The two castings at the ends of a robot's upper arm need a straight link between them, 300 a year, through which a braided cable bundle about 10 mm thick passes. Each casting has a socket of 114 mm bore, 34 mm deep and 126 mm across outside, with holes for ten countersunk M6 screws halfway down; the bottoms of the two sockets are 608 mm apart. Measured from the lower one, a 20 kg payload acts at 1552 mm and should droop no more than 1 mm through this part's bending, and the shoulder drive can put up to 1147 N m of bending on it, the base drive as much torsion.

Stiffness rules here, and a round tube is stiff in bending and torsion alike. Drawn 6061 tube, 115 mm across with an 8 mm wall, has a second moment of 3.87 million mm⁴. Over the free 540 mm the mean moment is 196 N × 1.248 m = 245 N m, which turns the far end by 0.0005 rad and lowers the payload by about 0.6 mm.

Stock tube needs only sawing to 608 mm, and turning and tapping at the ends. Each spigot is turned to 113.94 mm, which leaves 0.03 mm all round for adhesive. The step to full diameter starts 34.5 mm from the end, so the tube seats on the socket's bottom and not on the casting's rim.

Ten M6 threads per end go through the wall. If the bond gave nothing, each screw would take 1147/(10 × 0.057) = 2.0 kN in torsion. In bending, the section through the holes sees 22 MPa, or some 67 MPa at their edges.

CAD program (CadQuery, mm):

```python
"""Upper arm tube."""

import cadquery as cq

BOND = 0.03
TUBE_FROM = 182
TUBE_TO = 722
TUBE_D, TUBE_WALL, TUBE_END_D, TUBE_SPIGOT = 115, 8, 114, 34
TUBE_M = 6
TUBE_SCREWS = 10
TUBE_LENGTH = TUBE_TO - TUBE_FROM + 2 * TUBE_SPIGOT

outer, end, inner = TUBE_D / 2, TUBE_END_D / 2 - BOND, TUBE_D / 2 - TUBE_WALL
tube = (
    cq.Workplane("XZ")
    .polyline([
        (inner, 0),
        (end, 0),
        (end, TUBE_SPIGOT + 0.5),
        (outer, TUBE_SPIGOT + 1),
        (outer, TUBE_LENGTH - TUBE_SPIGOT - 1),
        (end, TUBE_LENGTH - TUBE_SPIGOT - 0.5),
        (end, TUBE_LENGTH),
        (inner, TUBE_LENGTH),
    ])
    .close()
    .revolve(360, (0, 0, 0), (0, 1, 0))
    .faces("<Z or >Z")
    .edges(cq.selectors.RadiusNthSelector(-1))
    .chamfer(1)
)

for z in (TUBE_SPIGOT / 2, TUBE_LENGTH - TUBE_SPIGOT / 2):
    thread = cq.Workplane("YZ", origin=(TUBE_END_D / 2, 0, z)).circle(TUBE_M / 2).extrude(-TUBE_WALL)
    for k in range(TUBE_SCREWS):
        tube = tube.cut(thread.rotate((0, 0, 0), (0, 0, 1), (k + 0.5) * 360 / TUBE_SCREWS))

result = tube
```
